This is the rear half of a spring strut that presses a robot's drive wheel onto the floor. Measure forward from its pivot axis. An 8 mm steel pin crosses it there, between two steel ears with inner faces 32 mm apart, which end 16 mm ahead of the axis. A fixed block lies 25 mm below the axis. A coil spring, 36 mm outside and 27 inside, stands from 29 to 129 mm and pushes back with 340 N, 505 N at most. A steel rod of 11.9 mm comes from the front. Its tip lies at 40 mm and slides 11 mm each way, and it must be guided without grease. The spring's front cup comes as near as 111 mm. The strut swings about 1.5 degrees. Floor dust is normal. We need 400 a year.

A dry sliding rod and a slowly swinging pin both suit acetal, so one turned piece can be eye, spring seat and guide, with no separate bushes. The eye is 31.6 mm across, which leaves 0.2 mm to each ear. At 505 N the pin presses on it with 505 / (8 x 31.6) = 2 N/mm².

A 40 mm flange, 5 mm thick, carries the spring at 29 mm and clears the block below by 5 mm. From there a 24 mm guide runs inside the coils, 1.5 mm clear of them, to 94 mm. At full extension the rod is still held over 43 mm, more than three diameters. The 12 mm bore ends at 22 mm, 7 mm behind the rod's rearmost point. A 2.5 mm cross hole just ahead of the flange lets air in and out over nearly the whole stroke. Pin hole and vent are drilled after turning.

CAD program (FreeCAD, mm):

```python
"""Strut sleeve. Along z from its pin."""

import FreeCAD as App
import Part
from FreeCAD import Vector

STRUT_FRONT = (-135, 165)
STRUT_REAR = (-295, 165)
PIN_D = 8
SPRING_FITTED = 100
SEAT_D = 40
SEAT_T = 5
GUIDE_D = 24
ROD_D = 12
ROD_EYE = (12, 26)
SLEEVE_EYE_D, SLEEVE_TAIL, SLEEVE_GUIDE, SLEEVE_BORE, VENT_D = 31.6, 14, 65, 72, 2.5
STRUT_L = STRUT_FRONT[0] - STRUT_REAR[0]
SLEEVE_SEAT = STRUT_L - ROD_EYE[1] - SEAT_T - SPRING_FITTED  # from the rear pin to the spring
SLEEVE_TOP = SLEEVE_SEAT + SLEEVE_GUIDE


def cross_hole(z, d):
    return Part.makeCylinder(d / 2, 2 * SEAT_D, Vector(0, -SEAT_D, z), Vector(0, 1, 0))


eye = Part.makeCylinder(SLEEVE_EYE_D / 2, SLEEVE_SEAT + SLEEVE_TAIL, Vector(0, 0, -SLEEVE_TAIL))
seat = Part.makeCylinder(SEAT_D / 2, SEAT_T, Vector(0, 0, SLEEVE_SEAT - SEAT_T))
guide = Part.makeCylinder(GUIDE_D / 2, SLEEVE_GUIDE, Vector(0, 0, SLEEVE_SEAT))
sleeve = eye.multiFuse([seat, guide]).removeSplitter()

top_edges = [e for e in sleeve.Edges if e.CenterOfMass.z > SLEEVE_TOP - 0.1]
sleeve = sleeve.makeChamfer(1, top_edges)

bore = Part.makeCylinder(ROD_D / 2, SLEEVE_BORE, Vector(0, 0, SLEEVE_TOP - SLEEVE_BORE))
sleeve = sleeve.cut(bore)
sleeve = sleeve.cut(cross_hole(0, PIN_D))
sleeve = sleeve.cut(cross_hole(SLEEVE_SEAT + VENT_D, VENT_D))

result = sleeve
Part.show(result)
```
